- Carries one side of a loaded storage cabinet and passes the weight to two levelling feet. Two a cabinet, 6,000 a year.
- Heights from the cabinet's underside, widths from its centre, depths from its front.
- Base sheet below: upper face at 1 mm, with 16 mm clearance holes for the feet at a width of 481 mm and depths of 25 and 435 mm.
- Sump above: underside at 40 mm. It rests on the rail.
- Side lining: inner face at a width of 504 mm. Its foot comes down to 30 mm and is welded to the rail.
- Free depth inside the base: from 1 to 457 mm.
- Feet: M10, in weld nuts DIN 929 that need 12.5 mm holes.
- Load: 2,960 N spread along the rail.

The rail bridges 410 mm between its feet, so I treat it as a beam. A channel 46 mm wide and 39 mm high in 3 mm steel has a section modulus of about 2,170 mm3. The stress is 2,960 x 410 / 8 / 2,170 = 70 MPa, well inside S235.

The channel stands open side up. Its web lies on the base and holds the two weld nuts in 12.5 mm holes. Its walls reach exactly to the sump's underside. The outer wall lies against the side lining, whose foot laps 10 mm on it for the weld. The length of 450 mm fits inside the base.

It is laser-cut and folded. The second wall needs a gooseneck punch that clears the first. Powder coat goes on with the cabinet.

The part in FreeCAD (millimetres):

```python
"""Floor rail. The origin is the middle of its web's underside: 1 mm above the cabinet's underside, 481 mm from its centre and 230 mm from its front."""

import FreeCAD as App
import Part
from FreeCAD import Vector

AIR = 39  # from the base sheet up to the sump: the rail's height
RAIL_W, RAIL_L, RAIL_T = 46, 450, 3
FOOT_SPAN = 410


def rounded_box(width, z, radius):
    """Box along Y, standing on z, with its two long bottom edges rounded."""
    box = Part.makeBox(width, RAIL_L, AIR, Vector(-width / 2, -RAIL_L / 2, z))
    edges = [
        e
        for e in box.Edges
        if abs(e.CenterOfMass.y) < 1e-6 and abs(e.CenterOfMass.z - z) < 1e-6
    ]
    return box.makeFillet(radius, edges)


# Sheet folded square, with an inside radius of one thickness
inside = rounded_box(RAIL_W - 2 * RAIL_T, RAIL_T, RAIL_T)
rail = rounded_box(RAIL_W, 0, 2 * RAIL_T).cut(inside)

for y in (-FOOT_SPAN / 2, FOOT_SPAN / 2):
    hole = Part.makeCylinder(12.5 / 2, RAIL_T, Vector(0, y, 0))  # for a weld nut DIN 929 M10
    rail = rail.cut(hole)

result = rail
Part.show(result)
```
